- Leads a flexible steel band round the 90 degree corner of a window sash, so that it can push as well as pull.
- Datum: outer faces of the cover plate; distances from the corner, depths inward.
- Mounts on the plate's inner face, 2 mm deep. The groove is 12 mm wide and 12 mm deep on both legs.
- Band: three loose leaves, each 0.15 x 9 mm, bent to at most 0.5% strain. Lost travel on reversal: at most 0.5 mm.
- Pins at 60 mm on both legs move 19 mm each way. Outside the band they have a collar of up to 6 x 5.5 mm, inside it a 5.6 mm round spacer. Leaf ends reach 83.5 mm.
- A flat rod slides at 5.3 mm depth.
- Rivets on both legs: 3.5 mm at 25.5 and 33 mm, flush under the band; 3 mm at 87 mm. Screws: 3.9 mm at 94 mm.
- Band force 200 N, rarely 1,000 N. 500,000 a year; no roll forming.

A loose leaf buckles within millimetres when pushed, so the guide must hold both edges without a break. I choose a flat C in 1 mm DC01, 11.8 mm wide and 3.2 mm deep. Its curled lips leave a 6 mm mouth for the 5.6 mm spacers.

The arc's outside radius is 19 mm. The innermost leaf bends to 17.5 mm, a strain of 0.43%, and the arc still clears the groove's inner corner.

The gap under the lips is 0.7 mm over a 0.45 mm stack. The 0.25 mm of play costs 0.39 mm on reversal.

A blank is pressed to a U round the corner and pierced in its straights. The lips are curled last, to an inside radius of 0.6 mm, which needs a forming grade. Zinc plating follows the curling.

Slots of 46 x 6.2 mm clear the collars at both ends of travel. Countersinks 0.6 mm deep in the floor keep the rivet tails out of the band's way.

The model, in CadQuery:

```python
"""Guide channel."""

import math

import cadquery as cq

HANDLE_STROKE = 18  # a quarter turn of the window's handle, each way from the middle
OVERTRAVEL = 1  # takes up half a tooth of the coupling, and the tolerances
STROKE = HANDLE_STROKE + OVERTRAVEL
RUN = 0.15  # running play, a side
RIVET_PLAY = 0.1  # of a hole over its rivet before that is set
LEG = 100
PLATE_T = 2
SCREW_D = 4.2  # for 3.9 mm countersunk window screws
SCREW_FROM_END = 6
SCREW_X = LEG - SCREW_FROM_END
CHANNEL_W = 11.8
CHANNEL_T = 1
CHANNEL_GAP = 0.7  # room for the band under the lips' edges
CHANNEL_MOUTH = 6  # between the lips
FOLD_R = 0.6  # inside the curls
LIP_TILT = 35  # degrees by which the lips are curled on toward the floor
CHANNEL_R = 19  # outside of the arc
CHANNEL_END = 98
LIP_END = 96
CHANNEL_H = 2 * (CHANNEL_T + FOLD_R)
CHANNEL_FLOOR = PLATE_T + CHANNEL_T
FIXING_X = (25.5, 33)
FIXING_D = 3.5
FIXING_SINK = 0.6  # countersink in the channel's floor
FIXING_HOLE = FIXING_D + RIVET_PLAY
PIN_X = 60
COLLAR = (6, 5.5, 1.5)  # length, width and corner: it runs in the slot, and so cannot turn
SLOT_W = COLLAR[1] + 2 * RUN
SLOT_L = COLLAR[0] + 2 * STROKE
CHANNEL_SLOT = (SLOT_L + 2, SLOT_W + 0.4)  # larger than the cover plate's, which guides and stops a pin by its collar
RIVET_X = 87
RIVET_D = 3
RIVET_HOLE = RIVET_D + RIVET_PLAY
BEND = PLATE_T + CHANNEL_R  # where the legs run into the arc


def channel_section():
    """A flat C, whose lips are curled in and sized to a land over the band."""
    tilt = math.radians(LIP_TILT)
    outer_r = FOLD_R + CHANNEL_T
    mouth = CHANNEL_MOUTH / 2
    land = -CHANNEL_FLOOR - CHANNEL_GAP

    # centre of the curl, and the ends of its two arcs
    cx, cy = (CHANNEL_W - CHANNEL_H) / 2, -CHANNEL_FLOOR - FOLD_R
    outer_x, outer_y = cx - outer_r * math.sin(tilt), cy - outer_r * math.cos(tilt)
    inner_x, inner_y = cx - FOLD_R * math.sin(tilt), cy - FOLD_R * math.cos(tilt)

    # the lip's corners at the mouth and at the land
    lip_y = outer_y + (outer_x - mouth) * math.tan(tilt)
    land_x = inner_x - (land - inner_y) / math.tan(tilt)

    return (
        cq.Workplane("YZ", origin=(BEND, 0, 0))
        .moveTo(-cx, -PLATE_T)
        .lineTo(cx, -PLATE_T)
        .threePointArc((cx + outer_r, cy), (outer_x, outer_y))
        .lineTo(mouth, lip_y)
        .lineTo(mouth, land)
        .lineTo(land_x, land)
        .lineTo(inner_x, inner_y)
        .threePointArc((cx + FOLD_R, cy), (cx, -CHANNEL_FLOOR))
        .lineTo(-cx, -CHANNEL_FLOOR)
        .threePointArc((-cx - FOLD_R, cy), (-inner_x, inner_y))
        .lineTo(-land_x, land)
        .lineTo(-mouth, land)
        .lineTo(-mouth, lip_y)
        .lineTo(-outer_x, outer_y)
        .threePointArc((-cx - outer_r, cy), (-cx, -PLATE_T))
        .close()
    )


def channel_leg():
    """The top leg, with its slot, holes and cut-back lips."""
    lip_cut = cq.Workplane("XY", origin=(LIP_END, 0, -CHANNEL_FLOOR - CHANNEL_W)).box(
        CHANNEL_END - LIP_END, CHANNEL_W, CHANNEL_W, centered=(False, True, False)
    )
    # the floor, seen from the inner side
    inside = cq.Workplane(cq.Plane(origin=(0, 0, -CHANNEL_FLOOR), xDir=(1, 0, 0), normal=(0, 0, -1)))
    return (
        channel_section()
        .extrude(CHANNEL_END - BEND)
        .cut(lip_cut)
        .copyWorkplane(inside)
        .pushPoints([(x, 0) for x in FIXING_X])
        .cskHole(FIXING_HOLE, FIXING_HOLE + 2 * FIXING_SINK, 90, depth=CHANNEL_T)
        .pushPoints([(RIVET_X, 0)])
        .hole(RIVET_HOLE, CHANNEL_T)
        .pushPoints([(SCREW_X, 0)])
        .hole(SCREW_D, CHANNEL_T)
        .pushPoints([(PIN_X, 0)])
        .slot2D(*CHANNEL_SLOT)
        .cutBlind(-CHANNEL_T)
    )


top_leg = channel_leg()
side_leg = top_leg.rotate((0, 0, 0), (1, 0, -1), 180)
corner = channel_section().revolve(90, (0, -BEND), (-1, -BEND))

result = corner.union(top_leg).union(side_leg)
```
